- Keeps a motor encoder's body from turning with the shaft, yet lets it follow the shaft's run-out. All places are from the motor's axis.
- The encoder rides on the shaft with its own small bearings. A shift of 0.05 mm in any direction across the shaft should load them with no more than about 15 N.
- About the shaft it must be stiff, because any twist reads as a position error.
- Motor side: two M3 screws at (±28.5, 0), on 8 mm round pads.
- Encoder side: four M2 screws at (±3.5, ±20), on two pads that start 17 mm from the axis and are 12.4 mm wide.
- The encoder's zero is set by turning it a few degrees before the M3 screws are tightened.
- A 15 mm hub turns in the middle. The space is a 72 mm bore.
- 30,000 a year, near 110 °C.

Soft across and stiff in twist calls for arms that bend one way and stretch the other. Eight arms form a 45 mm square. The four at the wings bend for run-out along x, the four at the encoder's tabs for run-out along y, and a torque only pulls or pushes them lengthwise.

Each arm is 1.2 mm wide, 0.3 mm thick and about 12 mm long. Four of them give 4 × 12EI/L³, about 0.23 kN/mm, so 0.05 mm costs the bearings some 12 N. A stiff cross with a central ring ties the square's corners together, so that they don't fold. Its 17 mm bore clears the hub by 1 mm.

The plate is flat, so one stroke of a compound die cuts it from 301 spring strip. The wings have curved slots that span 8°, for setting the zero. The roots of the arms are rounded to 0.6 mm against fatigue.

The part in CadQuery (millimetres):

```python
"""Encoder mount. The arms at the wings bend for run-out along x, those at the tabs for run-out along y; a torque only stretches them."""

import math
import cadquery as cq

WING_SPAN = 57
MOUNT_T, MOUNT_L, MOUNT_TAB_W, MOUNT_R, WING_SLOT_ARC = 0.3, 65, 12.4, 2.5, 8
ARM_SPAN, ARM_W, ARM_R = 45, 1.2, 0.6  # eight thin arms in a square: the mount gives 0.2 kN/mm across the shaft, and holds 2.3 kN m/rad about it
MOUNT_RING_D, MOUNT_BORE, SPOKE_W = 31, 17, 5  # the stiff cross that ties the square's corners
MOUNT_PAD_Y = 17
MOUNT_SCREW_X = 3.5
MOUNT_SCREW_Y = 20
BOARD_HOLE = 2.2
MOUNT_SCREWS = [(x, y) for y in (MOUNT_SCREW_Y, -MOUNT_SCREW_Y) for x in (MOUNT_SCREW_X, -MOUNT_SCREW_X)]


def mount_outline():
    square = cq.Workplane("XY").rect(ARM_SPAN + ARM_W, ARM_SPAN + ARM_W).extrude(MOUNT_T).edges("|Z").fillet(MOUNT_R)
    wings = cq.Workplane("XY").rect(MOUNT_L, MOUNT_TAB_W).extrude(MOUNT_T).edges("|Z").fillet(MOUNT_R)
    x, y = ARM_SPAN / 2 + ARM_W, MOUNT_TAB_W
    roots = cq.selectors.BoxSelector((-x, -y, -MOUNT_T), (x, y, 2 * MOUNT_T))
    return square.union(wings).edges("|Z").edges(roots).fillet(ARM_R)


def mount_windows():
    """They leave the arms, the cross, and two tabs for the encoder's body."""
    diagonal = cq.Workplane("XY").transformed(rotate=(0, 0, 45))
    cross = (
        diagonal.circle(MOUNT_RING_D / 2).extrude(MOUNT_T)
        .union(diagonal.rect(2 * ARM_SPAN, SPOKE_W).extrude(MOUNT_T))
        .union(diagonal.rect(SPOKE_W, 2 * ARM_SPAN).extrude(MOUNT_T))
    )
    pad_middle = MOUNT_PAD_Y + ARM_SPAN / 4
    tabs = (
        cq.Workplane("XY")
        .pushPoints([(0, pad_middle), (0, -pad_middle)])
        .rect(MOUNT_TAB_W, ARM_SPAN / 2)
        .extrude(MOUNT_T)
    )
    return (
        cq.Workplane("XY")
        .rect(ARM_SPAN - ARM_W, ARM_SPAN - ARM_W)
        .extrude(MOUNT_T)
        .cut(cross)
        .cut(tabs)
        .edges("|Z")
        .fillet(ARM_R)
    )


def wing_slots():
    """A curved slot in each wing, for setting the zero angle."""
    inner, outer = WING_SPAN / 2 - 3.2 / 2, WING_SPAN / 2 + 3.2 / 2
    angle = math.radians(WING_SLOT_ARC / 2)
    c, s = math.cos(angle), math.sin(angle)
    return (
        cq.Workplane("XY")
        .moveTo(inner * c, -inner * s)
        .threePointArc((inner, 0), (inner * c, inner * s))
        .tangentArcPoint((outer * c, outer * s), relative=False)
        .threePointArc((outer, 0), (outer * c, -outer * s))
        .tangentArcPoint((inner * c, -inner * s), relative=False)
        .close()
        .extrude(MOUNT_T)
        .mirror("YZ", union=True)
    )


mount = (
    mount_outline()
    .faces(">Z")
    .workplane(origin=(0, 0, 0))
    .hole(MOUNT_BORE)
    .cut(mount_windows())
    .cut(wing_slots())
    .faces(">Z")
    .workplane(origin=(0, 0, 0))
    .pushPoints(MOUNT_SCREWS)
    .hole(BOARD_HOLE)
)

result = mount
```
